Until a servo motor is installed, its shaft end, key and front seal need protection from knocks and dirt, and the customer should pull that protection off by hand. The 19 mm shaft stands 30.5 mm out of a 20 mm shoulder, with a 1 mm chamfer at its tip. Its key is 6 mm wide, rises to 12 mm from the axis and runs from 2.5 to 27.5 mm ahead of the shoulder. The seal, 32 mm across, lies 2 mm behind the shoulder. It must not fall off in transit; 20,000 a year are wanted.

Soft LDPE lets one thin moulding stretch over the shaft and grip it without scratching the ground surface. The wall is 0.8 mm throughout.

The draft that the mould needs also does the gripping. The bore is 19.4 mm at the mouth and narrows by 0.6 degrees a side to 18.8 mm near the shaft's tip. It therefore slides on freely for about 20 mm and is tight only over the last 10 mm, so a pull frees it quickly.

A channel along one side makes room for the key, which can stay in its slot for shipping. The closed end reaches 37 mm from the shoulder, past the shaft's tip, so a knock on the end bends plastic first. At the mouth a brim 35 mm across covers the 32 mm seal and gives fingers an edge to pull on. The part is gated at this brim.

The part in FreeCAD (millimetres):

```python
"""Shaft guard."""

import FreeCAD as App
import Part
from FreeCAD import Vector
from math import radians, sqrt, tan

SHAFT_D, SHAFT_L = 19, 35
SHOULDER_AT = 4.5
KEY = (25, 6, 6)
KEYWAY_DEPTH = 3.5
GUARD_AT, GUARD_L, GUARD_WALL, GUARD_DRAFT = SHOULDER_AT, 37, 0.8, 0.6
GUARD_BRIM_D = 35
GUARD_GRIP = 0.2


def lean(height, angle):
    """How far a face with this draft moves over a height."""
    return abs(height) * tan(radians(angle))


def guard_section(wall, z):
    """The guard's section at a height, with the channel for the key, grown by a wall. The bore narrows, and the shaft springs it open."""
    inset = lean(z, GUARD_DRAFT)
    grow = wall + lean(SHAFT_L - 1 - GUARD_AT, GUARD_DRAFT) - inset
    r = (SHAFT_D - GUARD_GRIP) / 2 + grow
    x_end = SHAFT_D / 2 - KEYWAY_DEPTH + KEY[2] + 0.1 + grow
    y_side = KEY[1] / 2 + 0.1 + grow
    r_corner = 0.2 + grow
    r_inner = 0.8 + inset

    # rounded outer corners of the channel
    x_corner, y_corner = x_end - r_corner, y_side - r_corner
    x_mid, y_mid = x_corner + r_corner / sqrt(2), y_corner + r_corner / sqrt(2)

    # rounded inner corners, where the channel meets the round bore
    y_center = y_side + r_inner
    x_center = sqrt((r + r_inner) ** 2 - y_center ** 2)
    x_round, y_round = x_center * r / (r + r_inner), y_center * r / (r + r_inner)
    toward = Vector(-x_center / (r + r_inner), -y_center / (r + r_inner) - 1, 0).normalize()
    x_inner, y_inner = x_center + r_inner * toward.x, y_center + r_inner * toward.y

    def line(a, b):
        return Part.LineSegment(Vector(*a, z), Vector(*b, z)).toShape()

    def arc(a, b, c):
        return Part.Arc(Vector(*a, z), Vector(*b, z), Vector(*c, z)).toShape()

    return Part.Wire([
        line((x_center, -y_side), (x_corner, -y_side)),
        arc((x_corner, -y_side), (x_mid, -y_mid), (x_end, -y_corner)),
        line((x_end, -y_corner), (x_end, y_corner)),
        arc((x_end, y_corner), (x_mid, y_mid), (x_corner, y_side)),
        line((x_corner, y_side), (x_center, y_side)),
        arc((x_center, y_side), (x_inner, y_inner), (x_round, y_round)),
        arc((x_round, y_round), (-r, 0), (x_round, -y_round)),
        arc((x_round, -y_round), (x_inner, -y_inner), (x_center, -y_side)),
    ])


def drafted(wall, height):
    """The guard's section drawn out by a height, with sides that lean in by the draft angle."""
    return Part.makeLoft([guard_section(wall, 0), guard_section(wall, height)], True, True)


guard = drafted(GUARD_WALL, GUARD_L)
guard = guard.makeFillet(0.5, [e for e in guard.Edges if e.CenterOfMass.z > GUARD_L - 1e-4])

guard = guard.fuse(Part.makeCylinder(GUARD_BRIM_D / 2, GUARD_WALL)).removeSplitter()
brim_edges = [
    e for e in guard.Edges
    if all(abs(v.Z - GUARD_WALL) < 1e-4 for v in e.Vertexes)
    and e.BoundBox.XMax < GUARD_BRIM_D / 2 - 1
]
guard = guard.makeFillet(0.4, brim_edges)

guard = guard.cut(drafted(0, GUARD_L - GUARD_WALL))

result = guard
Part.show(result)
```
